In a pipetting head, eight racks rise and fall side by side, each in its own guide. This guide serves as the first, fixed, and as the fifth, sliding and turned upside down about Z 78: 400 a year. X is measured from the rack's axis, Z from the foot.

- Rack: steel, 12 x 6 mm, teeth toward +X.
- Gear motor behind the guide: X 18, Z 42, 16 mm across, M2 screws at ±5.5, 0.4 N·m, with a 27.2 mm pinion.
- Rods, 6 mm: X -11.5, Z 5.5 and 18.5. Bushes, 8 mm outside, reach into the next guide.
- Steady rod, 5.9 mm: X -11.5, Z 144. Spacing screw, 5 mm: X 11.5, Z 12.
- Link pivot, M3: X -17, Z 12.
- Front plate, M3: X 11.5, Z 20; X -11.5, Z 136.
- Home switch, M4 x 0.5, facing the rack's plain edge: Z 78.

Closed guides touch at 9 mm pitch. Neighbours' motors pass 10 mm from the rack's axis. A tip pushes with 20 N.

The pitch fixes the thickness: 9 mm, with the faces that touch masked against anodising. I mill the guide from 6061-T6 and hard-anodise it, because a steel rack slides in it. Inside corners of 3.2 mm radius suit a 6 mm cutter.

The rack's channel is milled from the front and, at both ends, from the back. This leaves a floor and two bridges, 6.1 mm apart, which hold the 6 mm rack without a lid.

The waist is 18 mm wide, so neighbours' motors pass with 1 mm to spare. The ends widen to 34 mm for rods, screw and links. All these holes repeat when the guide is turned over, so one piece serves both places. The rod holes are reamed to 8 mm, for a bush or for the neighbour's.

A 2 mm ear carries the motor, and the channel's wall is cut away there for the pinion. The ear's two screws are 11 mm apart and take 400 / 11 = 36 N each from the motor's torque.

The model, in build123d:

```python
"""Guide A. One probe's guide, which fits either way up. Its ear carries the motor at one of four levels; the last guide takes the spacing nut.
The holes, and the two faces that set the closed pitch, are masked against the anodising."""

from build123d import *

X = Vector(1, 0, 0)
Y = Vector(0, 1, 0)
CUT = Mode.SUBTRACT
SIDES = (-1, 1)
PITCH = {2: 0.4, 2.5: 0.45, 3: 0.5, 4: 0.7, 5: 0.8, 6: 1, 6.35: 0.907, 8: 1.25}
CLEAR = {2: 2.4, 2.5: 2.9, 3: 3.4, 4: 4.5, 5: 5.5, 6: 6.6}
FREE = 0.03
SWITCH_D = 4
SWITCH_PITCH = 0.5
NUT = {5: (18, 3, 8, 8, 6.5, 2.5), 8: (22, 3.5, 10.2, 10, 8, 3), 12: (32, 5, 16, 14, 12, 4)}  # flange, its thickness, barrel, its length, screw radius, screw
GEARED = {16: (36, 4, 14, 3, 5.5, 2), 28: (50, 6, 22, 5, 10, 3)}  # length, shaft, its length, across flats, screw radius, thread
MODULE = 0.8
TEETH = 32
RACK_W = 12
RACK_T = 6
PINION_R = MODULE * TEETH / 2
MESH = RACK_W / 2 - MODULE + PINION_R  # from a rack's middle to its pinion's axis
GUIDE_T = 9
GUIDE_H = 156
GUIDE_W = 34
WAIST_W = 18
GUIDE_END = 24
LEVELS, EAR_T = (42, 66, 90, 114), 2
GUIDE_RODS = [(-11.5, 5.5), (-11.5, 18.5)]  # the guides run on these by turns, so that each has a bush twice its thickness; the links pull between them
SPAN_SCREW, STEADY_ROD = (11.5, 12), (-11.5, GUIDE_H - 12)  # the steady rod keeps the guides from turning about their own rod
ROD_D = 6
GUIDE_BUSH_D = 8
ANCHORS = [(11.5, 20), (-11.5, GUIDE_H - 20)]
LINK_Z = 12


def on_y(y, points):
    return [Vector(x, y, z) for x, z in points]


def about(centre, offsets):
    return [(centre[0] + a, centre[1] + b) for a, b in offsets]


def pair(radius, upright=False):
    return [(0, s * radius) if upright else (s * radius, 0) for s in SIDES]


def block(xs, ys, zs, mode=Mode.ADD):
    with Locations((sum(xs) / 2, sum(ys) / 2, sum(zs) / 2)):
        Box(*(abs(b - a) for a, b in (xs, ys, zs)), mode=mode)


def across(axis, at):
    """The sketch plane square to an axis: (y, z), (x, z) or (x, y)."""
    return Plane.YZ.offset(at) if axis == X else Plane.XZ.offset(-at) if axis == Y else Plane.XY.offset(at)


def prism(axis, span, corners, mode=Mode.ADD):
    """An outline extruded along an axis; a third number rounds that corner."""
    with BuildSketch(across(axis, span[0])) as outline:
        Polygon(*[c[:2] for c in corners], align=None)
        for u, v, radius in (c for c in corners if len(c) == 3):
            fillet(outline.vertices().sort_by_distance((u, v, 0))[0], radius)
    extrude(outline.sketch, span[1] - span[0], dir=axis, mode=mode)


def rounded(centre, length, width, radius):
    return [(centre[0] + a * length / 2, centre[1] + b * width / 2, radius) for a, b in ((-1, -1), (1, -1), (1, 1), (-1, 1))]


def rounds(points, way, d, length, mode=CUT):
    """Cylinders that start on a face whose normal is way, and run into it."""
    with Locations(*[Plane(p, z_dir=way) for p in points]):
        Cylinder(d / 2, length, align=(Align.CENTER, Align.CENTER, Align.MAX), mode=mode)


def drill(points, way, d, depth, sink=0, flat=False):
    """A plain hole; flat asks the shop for a flat floor."""
    rounds(points, way, d, depth)
    if sink:
        with Locations(*[Plane(p, z_dir=way) for p in points]):
            Cone(d / 2, sink / 2, (sink - d) / 2, align=(Align.CENTER, Align.CENTER, Align.MAX), mode=CUT)


def ream(points, way, d, depth):
    rounds(points, way, d, depth)


def tap(points, way, d, depth, floor=0, pitch=0):
    """A thread, coarse unless a pitch is given, and the core hole under it: three pitches more, or down to a flat floor."""
    rounds(points, way, d, depth)
    rounds(points, way, core(d, pitch), floor or depth + 3 * (pitch or PITCH[d]))


def core(d, pitch=0):
    return round((d - (pitch or PITCH[d])) * 20) / 20


def switch_seat(points, way, depth):
    tap(points, way, SWITCH_D, depth, pitch=SWITCH_PITCH)


def nut_seat(place, at, centre, way, d, thickness, upright=False):
    drill(place(at, [centre]), way, NUT[d][2] + 0.25, thickness)
    tap(place(at, about(centre, pair(NUT[d][4], upright))), way, NUT[d][5], thickness)


def turned_over(points):
    return [(-x, GUIDE_H - z) for x, z in points]


level = 0
nut = False

z, end, waist, top, r = LEVELS[level], GUIDE_W / 2, WAIST_W / 2, GUIDE_H - GUIDE_END, 3.2
front, back, slot, floor = -GUIDE_T / 2, GUIDE_T / 2, RACK_W + 0.1, RACK_T / 2 + 0.05
ear = [(waist, z - 10, r), (MESH + 9, z - 10, 4), (MESH + 9, z + 10, 4), (waist, z + 10, r)]
left = [(-end, GUIDE_H), (-end, top), (-waist, top, r), (-waist, GUIDE_END, r), (-end, GUIDE_END)]
with BuildPart() as guide:
    prism(Y, (front, back), [(-end, 0), (end, 0), (end, GUIDE_END), (waist, GUIDE_END, r), *ear, (waist, top, r), (end, top), (end, GUIDE_H), *left])
    prism(Y, (front, floor), rounded((0, GUIDE_H / 2), slot, GUIDE_H - 18, r), CUT)  # the rack runs between this channel's floor and two bridges
    for at in (0, GUIDE_H):
        prism(Y, (-floor, back), rounded((0, at), slot, 36, r), CUT)
    block((0, MESH + 10), (front, back - EAR_T), (z - 13.5, z + 13.5), CUT)
    ream(on_y(front, GUIDE_RODS + turned_over(GUIDE_RODS)), -Y, GUIDE_BUSH_D, GUIDE_T)
    ream(on_y(front, [SPAN_SCREW] if nut else [SPAN_SCREW, STEADY_ROD]), -Y, ROD_D + FREE, GUIDE_T)
    drill(on_y(back, [(MESH, z)]), Y, 4.5, EAR_T)
    drill(on_y(back, about((MESH, z), pair(GEARED[16][4], True))), Y, CLEAR[2], EAR_T)
    tap([Vector(-end, 0, LINK_Z)], -X, 3, 6)
    tap([Vector(end, 0, GUIDE_H - LINK_Z)], X, 3, 6)
    switch_seat([Vector(-waist, 0, GUIDE_H / 2)], -X, waist - slot / 2)
    if nut:
        nut_seat(on_y, front, STEADY_ROD, -Y, 5, GUIDE_T, upright=True)
    if level == 0:
        tap(on_y(front, ANCHORS), -Y, 3, GUIDE_T)

result = guide.part
```
